A small servo rotor has a core 25.5 mm long, built up of insulated sheets to limit losses at 5000 rpm. Eight arc magnets, each spanning 40 degrees and spaced at 45, are glued round it on an inner radius of 17.03 mm, and something on the core must keep them apart. The finished core is pressed onto a shaft seat of 20.04 mm. Before that, the sheets are lined up on a mandrel and bonded. The motor has to start and stop quickly, so the whole core may have an inertia of 0.2 kg cm² at most. We need cores for 20,000 motors a year.

At a million sheets a year only a progressive die makes sense. The stock is 0.5 mm electrical steel, M400-50A, with its insulation already on the strip: 51 sheets make the 25.5 mm.

The sheet is 34 mm outside with a 20 mm bore. As a plain ring, the core would reach 0.23 kg cm², over the limit. Eight windows, one under the middle of each magnet, bring it to about 0.16. Little flux runs there, since it turns off to both sides toward the neighbouring poles. The webs between windows are still 2.7 mm wide, and 1.3 mm of steel remains outside them.

Eight ribs, 1.3 mm wide and 0.6 mm high, stand between the magnets. The gap there is about 1.5 mm, so each magnet finds its place with under 0.1 mm to spare on either side.

Two notches in the bore, 1.6 mm wide, fit keys on the mandrel and bring all the ribs into line. Bore and outline are cut in one stroke, so they stay concentric.

The part in CadQuery (millimetres):

```python
"""Rotor lamination."""

import cadquery as cq

SHEET = 0.5
POLES = 8
CORE_D, CORE_BORE = 34, 20
CORE_WINDOW = [(11.6, -3.9), (15.6, -2), (15.6, 2), (11.6, 3.9)]  # brings the core's inertia under 0.2 kg cm2
POLE_RIB_W, POLE_RIB_H, STACKING_KEY_W, STACKING_KEY_H = 1.3, 0.6, 1.6, 0.7


def rounded_block(length, width):
    return (
        cq.Workplane("XY")
        .box(length, width, SHEET, centered=(True, True, False))
        .edges("|Z")
        .fillet(0.3)
        .val()
    )


rib = rounded_block(2 * POLE_RIB_H, POLE_RIB_W)
key = rounded_block(2 * STACKING_KEY_H, STACKING_KEY_W)
window = (
    cq.Workplane("XY")
    .polyline(CORE_WINDOW)
    .close()
    .extrude(SHEET)
    .edges("|Z and <X")
    .fillet(0.6)
    .edges("|Z and >X")
    .fillet(1)
    .val()
)

result = (
    cq.Workplane("XY")
    .circle(CORE_D / 2)
    .circle(CORE_BORE / 2)
    .extrude(SHEET)
    # ribs space the magnets
    .polarArray(CORE_D / 2, 180 / POLES, 360, POLES)
    .eachpoint(lambda loc: rib.moved(loc), combine=True)
    # the stacking mandrel's keys bring all ribs into line
    .polarArray(CORE_BORE / 2, 180 / POLES, 360, 2)
    .eachpoint(lambda loc: key.moved(loc), combine="cut")
    # windows under the poles, where little flux runs
    .polarArray(0, 0, 360, POLES)
    .eachpoint(lambda loc: window.moved(loc), combine="cut")
)
```
